- Seals a removable connector plate on the electrical box of an industrial robot.
- The box has a window of 184 × 124 mm with 6 mm corner radii. Round it runs a rebate 5.5 mm wide and 2 mm deep, open towards the window.
- The plate is 3 mm sheet steel and lies flat on the box's face, which stands upright.
- Six M5 screws hold it, outside the rebate and up to 110 mm apart.
- Keeps out oil mist, scale and splashes at 5 to 45 °C. There is no pressure difference.
- The plate comes off for service and goes back on by hand, with the seal in line.
- 1,500 a year.

The screws stand up to 110 mm apart and the plate is only 3 mm thick, so a hard seal would bow it between them. Closed-cell foam closes with little force and soaks up hardly any oil.

The frame is 3 mm thick. With the plate down on the box's face it is squeezed into the 2 mm rebate, by 33%. The metal faces set that squeeze, not the fitter's torque.

Its outside, 195 × 135 mm, follows the rebate's outer wall, which shows the fitter its place. The wall alone doesn't hold it there: the face is upright and the rebate is open towards the window, so the soft top run of a loose frame, 186 mm long between the sides, sags out of it before the plate is on. The foam therefore has an acrylic adhesive film on one face, which sticks it to the rebate's floor once that is wiped free of grease. The face towards the plate is bare, so that the plate comes off for service and the frame stays in line on the box. The band is 4.5 mm wide in a 5.5 mm rebate. The free millimetre is on the window side, where the foam can spread.

A flat frame of one thickness is cut from sheet in one stroke of a steel-rule die, with no joint in the corners that could leak.

CAD program (FreeCAD, mm):

```python
"""Plate gasket."""

import math

import FreeCAD as App
import Part
from FreeCAD import Vector


def corners(a, b):
    return [(a / 2, b / 2), (-a / 2, b / 2), (-a / 2, -b / 2), (a / 2, -b / 2)]


FOAM, FOAM_W, REBATE = 3, 4.5, (5.5, 2)  # foam gaskets, and their rebates' width and depth: squeezed 33%
HOOD_WINDOW = (184, 124)
HOOD_WINDOW_R = 6


def oblong(a, b, r):
    """A rectangular face with rounded corners, centred on the origin."""
    arcs = [
        Part.ArcOfCircle(Part.Circle(Vector(u, v, 0), Vector(0, 0, 1), r), i * math.pi / 2, (i + 1) * math.pi / 2)
        for i, (u, v) in enumerate(corners(a - 2 * r, b - 2 * r))
    ]
    edges = []
    for i, arc in enumerate(arcs):
        following = arcs[(i + 1) % 4]
        edges.append(arc.toShape())
        edges.append(Part.LineSegment(arc.EndPoint, following.StartPoint).toShape())
    return Part.Face(Part.Wire(edges))


def grown(by):
    """The hood's window, grown by a margin all round."""
    a, b = HOOD_WINDOW
    return oblong(a + 2 * by, b + 2 * by, HOOD_WINDOW_R + by)


# the face on z = 0 is self-adhesive, and sticks to the rebate's floor
gasket = grown(REBATE[0]).extrude(Vector(0, 0, FOAM))
gasket = gasket.cut(grown(REBATE[0] - FOAM_W).extrude(Vector(0, 0, FOAM)))

result = gasket
Part.show(result)
```
